Inside a control cabinet, one panel carries about 20 kg of drives and switchgear. It goes in with the gear already on it, through a door opening of 688 x 1,310 mm. It is fixed from the front with M6 screws to four standoffs, at ±315 mm across and ±600 mm up from its middle. From the same middle, with plus across to the left as seen from the front, pairs of M5 screws hold five drives at -240, -120, 0, 120 and 240 across, 297 and 503 up; a filter at -240, 352 and 588 down; and a resistor at 240, 312 and 588 down. Two rails are held at ±285, 120 up and 150 down. An earth lead is bolted at 60 across, 560 down. All gear must lie flat and be earthed through the panel. We build 40 a year.

The door opening sets the size: 680 x 1,250 mm passes with 4 mm to spare at each side and 30 mm at top and bottom.

I cut it by laser from 3 mm 5052 aluminium. Left bare, it gives the gear and the earth lead metal contact without masking any paint. It weighs 0.68 x 1.25 x 0.003 x 2,680 = 6.8 kg, where steel would weigh 20, and it has to be lifted in together with 20 kg of gear. That makes 27 kg, too much for one fitter to hold out into a cabinet, so two lift it in.

Three millimetres is too thin for a good M5 thread, so the 19 fixing points take blind rivet nuts. Their 7 mm holes are countersunk so that the heads sit flush and the units lie flat. The four standoff holes are plain 6.6 mm. The corners have 5 mm radii, which spares hands and door seal on the way in.

The part in build123d (millimetres):

```python
"""Mounting panel. Its front lies on y = 0 and faces +y; seen from the front, z is up and +x points left."""

from build123d import *

RIVET_NUT = (7, 9, 10, 5.5)
PANEL = (680, 1250, 3)
EARTH_AT = (60, -560)
PANEL_SCREWS = [(x, z) for x in (-315, 315) for z in (-600, 600)]
DRIVE, DRIVE_ROW, DRIVE_XS = (85, 180, 190), 400, (-240, -120, 0, 120, 240)
FILTER, FILTER_AT, RESISTOR, RESISTOR_AT = (60, 110, 220), (-240, -470), (80, 40, 260), (240, -450)
DIN_ROWS = (120, -150)
DIN_SCREWS = (-285, 285)
Y = Vector(0, 1, 0)
CLEARANCE = {4: 4.5, 5: 5.5, 6: 6.6, 8: 9, 10: 11, 12: 12.5}
COUNTERBORE = {4: 8, 5: 10, 6: 11, 8: 14}
IN_FACE = (Align.CENTER, Align.CENTER, Align.MAX)


def facing(point, out):
    return Location(Plane(origin=Vector(point), z_dir=out))


def both(half):
    return (-half, half)


def block(xs, ys, zs, mode=Mode.ADD):
    with Locations((sum(xs) / 2, sum(ys) / 2, sum(zs) / 2)):
        Box(abs(xs[1] - xs[0]), abs(ys[1] - ys[0]), abs(zs[1] - zs[0]), mode=mode)


def drill(points, out, d, depth):
    with Locations(*[facing(p, out) for p in points]):
        Cylinder(d / 2, depth, align=IN_FACE, mode=Mode.SUBTRACT)


def clear(points, out, m, depth, sink=0):
    drill(points, out, CLEARANCE[m], depth)
    if sink:
        drill(points, out, COUNTERBORE[m], sink)


def rivet_holes(points, out, wall):
    body, head = RIVET_NUT[:2]
    drill(points, out, body, wall)
    with Locations(*[facing(p, out) for p in points]):
        Cone(body / 2, head / 2, (head - body) / 2, align=IN_FACE, mode=Mode.SUBTRACT)


def unit_screws(at, size, y):
    return [(at[0], y, at[1] + z) for z in both(size[2] / 2 + 8)]


PANEL_UNITS = [((x, DRIVE_ROW), DRIVE) for x in DRIVE_XS] + [(FILTER_AT, FILTER), (RESISTOR_AT, RESISTOR)]
PANEL_NUTS = [p for at, size in PANEL_UNITS for p in unit_screws(at, size, 0)] + [(x, 0, z) for x in DIN_SCREWS for z in DIN_ROWS] + [(EARTH_AT[0], 0, EARTH_AT[1])]

width, height, t = PANEL
with BuildPart() as panel:
    block(both(width / 2), (-t, 0), both(height / 2))
    fillet(panel.edges().filter_by(Axis.Y), 5)
    clear([(x, 0, z) for x, z in PANEL_SCREWS], Y, 6, t)
    rivet_holes(PANEL_NUTS, Y, t)

result = panel.part
```
